Inside a small motor, copper windings and soldered lead tips face the floor of a metal cover, and something must keep them apart electrically at 24 V. From the shaft axis, the flat of the floor is an octagon 12.24 mm from centre to side, with a bay on one side whose flat runs out to 16.34 mm. A round boss rises in the middle, and its foot leaves the floor flat from 5.45 mm radius outward. The winding's insulator stands 0.25 mm above the floor. Four lead tips stand 0.35 mm above it, 15.3 mm from the axis and up to 2.5 mm either side of the bay's middle. The part has to stay put while the cover is turned over in assembly. The motor runs near 110 °C. Two covers a motor make 120,000 a year.

With 0.25 mm of height in all, a moulded cover is out. A 0.1 mm polyester film insulates 24 V easily and leaves 0.15 mm free. I take it as self-adhesive tape, so it holds when the cover is turned, and cut bore and outline in one stroke of a steel-rule die. Film and adhesive must be an electrical grade for 130 °C (class B), as a general-purpose adhesive softens at the motor's 110 °C.

The outline follows the flat of the floor and stays off the radii, where a stiff film would lift. The octagon is 12.1 mm from centre to side and the bore 11.4 mm, which leaves 0.25 mm round the boss's foot. A tongue 7 mm wide runs out to 16.3 mm and covers all four lead tips with about 1 mm to spare at each side. It comes within 0.04 mm of the bay's radius, so the film has to be placed with care. All corners are rounded to 1 mm.

CAD program (build123d, mm):

```python
"""Film. Its tongue covers the soldered lead tips."""

from build123d import *

POLES = 8
FILM_T = 0.1
FILM_APOTHEM, FILM_BORE, FILM_R = 12.1, 11.4, 1
TONGUE_W, TONGUE_Y = 7, 16.3
ABOVE = (Align.CENTER, Align.MIN)


def octagon(apothem):
    with BuildSketch() as shape:
        RegularPolygon(apothem, POLES, major_radius=False, rotation=180 / POLES)
    return shape.sketch


with BuildPart() as film:
    with BuildSketch() as outline:
        add(octagon(FILM_APOTHEM))
        Rectangle(TONGUE_W, TONGUE_Y, align=ABOVE)
        fillet(outline.vertices(), FILM_R)
        Circle(FILM_BORE / 2, mode=Mode.SUBTRACT)
    extrude(amount=FILM_T)

result = film.part
```
